Each of a cabinet's four castors bolts up through a folded sheet member only 1.5 mm thick. Design the piece inside the member that takes the screws and passes the load on to the cast corner joint. It will be welded to the ribs described here.

Measured from the castor's centre, along the member toward the corner:
- screws, M6, at +25 and -25 mm, 18 mm either side of the centre line; they reach 6 mm past the sheet
- two upright ribs, 3 mm thick, at +7 and -49 mm
- a flat landing on the joint from +20 to +33 mm, 6.5 mm above the sheet; it is only the edge of a wall 3 mm thick that runs along the member, 9.5 to 12.5 mm to the outer side of the centre line

Across the member there is room from -26 mm (outer side) to +27 mm.

Worst load, with the cabinet rocking on two castors, is 1,450 N upward, with the wheel's contact up to 23 mm off centre as it swivels. Indoor use, 12,000 a year.

A flat plate does all three jobs: nut, bearing and base for the ribs. It is mild steel S235, which welds readily, blanked and then drilled and tapped M6 in four places.

The plate is 6 mm thick. That uses the full reach of the screws and leaves 0.5 mm under the joint's landing. At 90 mm long it runs from 32 mm on the corner side, 12 mm over the landing, to 58 mm on the other, past the far rib. The holes are therefore off centre. The width of 50 mm leaves 7 mm from hole centre to edge.

The landing can only push down, so the bending is nil at its edge and greatest at the far screws, with the wheel swung toward them: 1,450 x (20 + 23) = 62,000 N mm. The two holes leave 38 mm of the width there, and 38 x 6² / 6 = 228 mm³, so the plate alone would see 273 MPa, over its yield of 235 MPa. It depends on the ribs and screws that tie it to the member, which is 51 mm deep and over a hundred times as stiff (about 110,000 mm⁴ against 900). The landing lies to one side, so the plate also twists and needs the help of ribs and member; that is to be tested. The corners are rounded to 3 mm.

The model, in OpenSCAD:

```openscad
/*
Castor pad. Takes the castor's screws, and carries its load onto the landing of the corner joint.

The origin is the middle of the plate's upper face, with x toward the corner and z down; the castor's centre is at x = 13.
*/

$fn = 96;
eps = 0.01;

function grid(dx, dy) = [for (x = [-dx, dx], y = [-dy, dy]) [x, y]];

DEPTH = 900;
PLATE_R = 3;
CORNER = 78;
SIDE_L = DEPTH - 2 * CORNER;
// tapped plate over each castor, and its place from the member's end
PAD_L = 90;
PAD_W = 50;
PAD_T = 6;
PAD_END = 43;
CASTOR_Y = 297;
CASTOR_HOLES = grid(18, 25);
PAD_X = SIDE_L / 2 - PAD_END - PAD_L / 2;
PAD_HOLES = [for (p = CASTOR_HOLES) [CASTOR_Y - PAD_X + p[1], p[0]]];
length = PAD_L;
width = PAD_W;
t = PAD_T;
holes = PAD_HOLES;

module plate() {
    difference() {
        linear_extrude(t)
            offset(r = PLATE_R)
                offset(delta = -PLATE_R)
                    square([length, width], center = true);

        for (p = holes)
            translate([p[0], p[1], -eps])
                cylinder(d = 6, h = t + 2 * eps); // tapped M6
    }
}

plate();
```
